- Carries the countershaft between two belt stages in a robot's outer arm, and shifts to tension a belt.
- Datum: the milled seat in the arm, and the shaft's axis.
- Seat: 79 mm across, with a 44 mm opening and four M5 threads on a 58 mm circle at 45°.
- Bearings: two 6002 (15 × 32 × 9), with their near faces 15 mm apart; the lower one starts 18 mm below the seat.
- Room: a pinion's flange ends 22 mm below the seat, a 101 mm pulley starts 20 mm above.
- Adjustment: ±1.5 mm along the arm.
- Peak belt pulls: 412 N at 31.5 mm below the seat, 116 N the opposite way 27 mm above it; belt tension comes on top.
- Inside a closed cover. 500 a year.

Taking moments about each bearing, the belts load the lower one with 800 N and the upper with 500 N. The housing therefore reaches through the opening, to bring the lower bearing close to the pinion.

It is a sleeve 40 mm across and 36 long, with a 72 × 7 mm flange that rests on the seat. The sleeve runs from 20 mm below to 16 above, and clears pinion and pulley by 2 and 4 mm. In the 44 mm opening it has 2 mm to move, more than the 1.5 mm asked for.

Both bearing seats are bored 0.02 mm under size for a light press. A 28 mm bore between them leaves a 15 mm long land, which sets the bearings' distance.

All of this is round, so it is turned from 6061-T6 bar. Only the four slots, 8.5 × 5.5 mm along the arm, are milled.

The model, in build123d:

```python
"""Cartridge, the way up it stands in the arm. z = 0 is the sleeve's lower end, and the arm's seat lies at z = 20; x runs along the arm."""

import math
from collections import namedtuple
from build123d import *

CLEAR = {3: 3.4, 4: 4.5, 5: 5.5, 6: 6.6, 8: 9, 10: 11}
LEAD_IN = 0.5
PRESS = 0.02
Bearing = namedtuple("Bearing", "bore ring outer width")
BEARING_6002 = Bearing(15, 20.4, 32, 9)
FRAME_Z = 403
CARTRIDGE_SEAT = 12
SLOT_TRAVEL = 3
CARTRIDGE_D, CARTRIDGE_H, CARTRIDGE_FLANGE, CARTRIDGE_CIRCLE, CARTRIDGE_NOSE, CARTRIDGE_T = 40, 36, 72, 58, 20, 7
SPACER_H = 15
CARTRIDGE_Z = FRAME_Z + CARTRIDGE_SEAT - CARTRIDGE_NOSE
RACE_Z = (CARTRIDGE_Z + 2, CARTRIDGE_Z + 2 + BEARING_6002.width + SPACER_H)
CUT = Mode.SUBTRACT
HANGING = (Align.CENTER, Align.CENTER, Align.MAX)
ORIGIN, FLIP = [(0, 0)], Rot(180, 0, 0)
SIDE = Plane((0, 0, 0), (1, 0, 0), (0, -1, 0))  # x and z, looking along +y


def polar(radius, angle):
    return radius * math.cos(math.radians(angle)), radius * math.sin(math.radians(angle))


def circle_of(count, diameter, start=0, x=0):
    return [(x + px, py) for px, py in (polar(diameter / 2, start + 360 * k / count) for k in range(count))]


def up(points, z):
    """Places on a face that looks up: a hole or a screw there runs along -z."""
    return [Pos(x, y, z) for x, y in points]


def down(points, z):
    return [Pos(x, y, z) * FLIP for x, y in points]


def outline(*corners):
    """A flat face through corners (x, y), or (x, y, radius) where they are rounded."""
    spots, turns = [Vector(c[0], c[1]) for c in corners], []
    for k, (corner, spot) in enumerate(zip(corners, spots)):
        radius = corner[2] if len(corner) > 2 else 0
        back, on = ((spots[j % len(spots)] - spot).normalized() for j in (k - 1, k + 1))
        half = math.radians(back.get_angle(on)) / 2
        run = radius / math.tan(half)
        turns.append([spot + back * run, spot + (back + on).normalized() * (radius / math.sin(half) - radius), spot + on * run] if radius else [spot])
    edges = []
    for turn, following in zip(turns, turns[1:] + turns[:1]):
        if len(turn) == 3:
            edges.append(Edge.make_three_point_arc(*turn))
        if (following[0] - turn[-1]).length > 1e-6:
            edges.append(Edge.make_line(turn[-1], following[0]))
    return Face(Wire(edges))


def oblong(x0, x1, y0, y1, radius=0):
    return outline((x0, y0, radius), (x1, y0, radius), (x1, y1, radius), (x0, y1, radius))


def centred(length, width, radius=0):
    return oblong(-length / 2, length / 2, -width / 2, width / 2, radius)


def disc(diameter, x=0, y=0):
    return Face(Wire.make_circle(diameter / 2, Plane((x, y, 0))))


def slab(face, z0, z1, mode=Mode.ADD, plane=Plane.XY):
    return extrude(plane.offset(z0) * face, amount=z1 - z0, dir=plane.z_dir, mode=mode)


def turned(*profile, mode=Mode.ADD, at=Location()):
    """A profile of (radius, z) revolved about z."""
    return add(at * Solid.revolve(SIDE * outline(*profile), 360, Axis.Z), mode=mode)


def hole(places, diameter, depth):
    with Locations(*places):
        Cylinder(diameter / 2, depth, align=HANGING, mode=CUT)


def seat(places, diameter, depth):
    """A bore with a lead-in."""
    r = diameter / 2
    for place in places:
        turned((0, 0), (r + LEAD_IN, 0), (r, -LEAD_IN), (r, -depth), (0, -depth), mode=CUT, at=place)


def slot(x, y):
    """For an M5 screw, with travel to tension a belt."""
    return Pos(x, y) * centred(CLEAR[5] + SLOT_TRAVEL, CLEAR[5], CLEAR[5] / 2)


def slots(points, z0, z1):
    for x, y in points:
        slab(slot(x, y), z0, z1, CUT)


CARTRIDGE_HOLES = circle_of(4, CARTRIDGE_CIRCLE, 45)

bearing = BEARING_6002
with BuildPart() as cartridge:
    slab(disc(CARTRIDGE_D), 0, CARTRIDGE_H)
    slab(disc(CARTRIDGE_FLANGE), CARTRIDGE_NOSE, CARTRIDGE_NOSE + CARTRIDGE_T)
    seat(down(ORIGIN, 0), bearing.outer - PRESS, RACE_Z[0] + bearing.width - CARTRIDGE_Z)
    seat(up(ORIGIN, CARTRIDGE_H), bearing.outer - PRESS, CARTRIDGE_Z + CARTRIDGE_H - RACE_Z[1])
    hole(up(ORIGIN, CARTRIDGE_H), bearing.outer - 4, CARTRIDGE_H)
    slots(CARTRIDGE_HOLES, 0, CARTRIDGE_H)

result = cartridge.part
```
